- Ties a thin sheet-metal lid to an upright that passes through it, so that the lid does not rattle as the vehicle drives.
- Datum: the corner where the upright's outer face meets the lid's top, at 90 degrees.
- The upright is 30 wide, with an 8 mm slot up the middle of that face. An M5 nut can be set in it at any height.
- The lid has an M5 nut beneath it, 21 out from the datum, in line with the slot. It is flat for 61.
- Both screws must be reachable with a hex key after the lid is on.
- It carries no working load, and it stays in view.
- 300 a year.

Two faces at a right angle and almost no load call for a small folded angle. It is laser-cut from 2 mm DC01 sheet, bent once at an inside radius of 2, and powder coated because it is seen.

The width is 24, inside the upright's 30. The lower leg is 30 long, which leaves 9 beyond the screw at 21. The upper leg is 27 high, with its hole at 18 and the same 9 of edge. At that height the upper screw's head, 9.5 across, ends 13 above the lid. It also stands less than 5 out from the upright, so a key still goes straight down onto the lower screw.

Both holes are 5.5 clearance holes. The sliding nut takes up any error in the lid's height.

CAD program (build123d, mm):

```python
"""Post foot."""

import math
from build123d import *

RIGHT = (1, 0, 0)
UP = (0, 0, 1)
CLEAR = {3: 3.4, 4: 4.5, 5: 5.5, 6: 6.6, 8: 9, 10: 11}  # ISO 273 clearance holes
SKIN = 2
LID_Z = 268
CELL = 30
POST_X = 345
FOOT_SCREW_Z, FOOT_SCREW_X = 286, 381


def seat(at, out, x=None):
    """A place at a point, with its z along out."""
    return Plane(origin=at, x_dir=x, z_dir=out).location


def seats(points, out, frame=Location(), x=None):
    return [frame * seat(p, out, x) for p in points]


def outline(points, plane=Plane.XY):
    """A face through corners (u, v) or (u, v, radius)."""
    corners, edges = [], []
    for k, p in enumerate(points):
        here, radius = Vector(*p[:2]), p[2] if len(p) > 2 else 0
        a, b = ((Vector(*points[i % len(points)][:2]) - here).normalized() for i in (k - 1, k + 1))
        half = math.radians(a.get_angle(b)) / 2
        corners.append((here + a * (radius / math.tan(half)), here + (a + b).normalized() * (radius / math.sin(half) - radius), here + b * (radius / math.tan(half))) if radius else (here,))
    for corner, following in zip(corners, corners[1:] + corners[:1]):
        if len(corner) == 3:
            edges.append(Edge.make_three_point_arc(*corner))
        if (following[0] - corner[-1]).length > 1e-6:
            edges.append(Edge.make_line(corner[-1], following[0]))
    face = Face(Wire(edges))
    return plane * (face if face.normal_at().Z > 0 else -face)


def beside(points, distance):
    """The line that runs a distance to the left of these points."""
    ways = [(Vector(*b[:2]) - Vector(*a[:2])).normalized() for a, b in zip(points, points[1:])]
    lefts = [Vector(-w.Y, w.X) for w in ways]
    shifts = [(a + b) * (distance / (1 + a.dot(b))) for a, b in zip(lefts[:1] + lefts, lefts + lefts[-1:])]
    return [(p[0] + s.X, p[1] + s.Y) for p, s in zip(points, shifts)]


def folded(points, thick, plane=Plane.XY):
    """The section of a folded sheet whose metal lies left of the points. The inside radius is one thickness, or a corner's third number."""
    face, back = [p[:2] for p in points], beside(points, thick)
    for k in range(1, len(points) - 1):
        a, b, c = (Vector(*p[:2]) for p in points[k - 1:k + 2])
        inside, left = points[k][2] if len(points[k]) > 2 else thick, (b - a).cross(c - b).Z > 0
        face[k], back[k] = (*face[k], inside + thick * left), (*back[k], inside + thick * (not left))
    return outline(face + back[::-1], plane)


def drill(points, out, d, deep):
    """Holes into the face that looks along out."""
    with Locations(*seats(points, out)):
        Cylinder(d / 2, deep, align=(Align.CENTER, Align.CENTER, Align.MAX), mode=Mode.SUBTRACT)


with BuildPart() as part:
    extrude(folded([(0, FOOT_SCREW_Z - LID_Z + 9), (0, 0), (FOOT_SCREW_X - POST_X - CELL / 2 + 9, 0)], SKIN, Plane.XZ), 12, both=True)
    drill([(SKIN, 0, FOOT_SCREW_Z - LID_Z)], RIGHT, CLEAR[5], SKIN)
    drill([(FOOT_SCREW_X - POST_X - CELL / 2, 0, SKIN)], UP, CLEAR[5], SKIN)

result = part.part
```
